Every hinge pin of a crane's grab must be kept from sliding out and from turning in its lugs. The pins are 60 mm thick, and each has a slot 10.5 mm wide across one side, its flat floor 20 mm from the pin's axis, right against the lug's face. The lug has two M12 threads, 48 mm from the axis in the slot's direction and 48 mm to either side. A loaded pin carries up to 175 kN and, greased, tries to turn with some 0.5 kN m. Refuse scrapes past. With 19 pins to a grab, that makes 570 a year.

One flat plate in the slot does both jobs: its faces stop the pin from sliding, and its straight edge against the slot's floor stops it from turning.

I make it 10 mm thick, which leaves 0.5 mm in the slot. It is 50 mm wide and 140 mm long. With the bolts in place its edge lies 0.5 mm from the slot's floor and reaches 9.5 mm into the pin, over a chord of about 44 mm.

When the pin turns, it bears on one end of that chord: 0.53 kN m/0.022 m = 24 kN. The nearer bolt takes about 17.5 kN of it, or 210 MPa over the thread's stress area, which a grade 10.9 bolt stands. S235 is enough for the plate, since it is cheap to replace when the edge wears. Two 13.5 mm holes, 96 mm apart, finish it. They sit 2.5 mm off the middle, to suit the threads.

The model, in CadQuery:

```python
"""Keeper. The origin is the plate's middle; the pin's axis lies at x = -45.5, and the lug's face at z = -5."""

import cadquery as cq

CLEAR = {8: 9, 12: 13.5, 16: 17.5, 20: 22, 24: 26}  # clearance holes, ISO 273
KEEPER = (50, 140, 10)
KEEPER_IN = 20
KEEPER_BOLTS = [(48, -48), (48, 48)]
KEEPER_SLOT_R = 0.5


def plate(length, width, thickness, holes=()):
    """A rectangular plate; holes are (x, y, diameter)."""
    profile = cq.Workplane("XY").rect(length, width)
    for x, y, d in holes:
        profile = profile.moveTo(x, y).circle(d / 2)
    return profile.extrude(thickness / 2, both=True)


KEEPER_MIDDLE = KEEPER_IN + KEEPER_SLOT_R + KEEPER[0] / 2

result = plate(*KEEPER, [(x - KEEPER_MIDDLE, y, CLEAR[12]) for x, y in KEEPER_BOLTS])
```
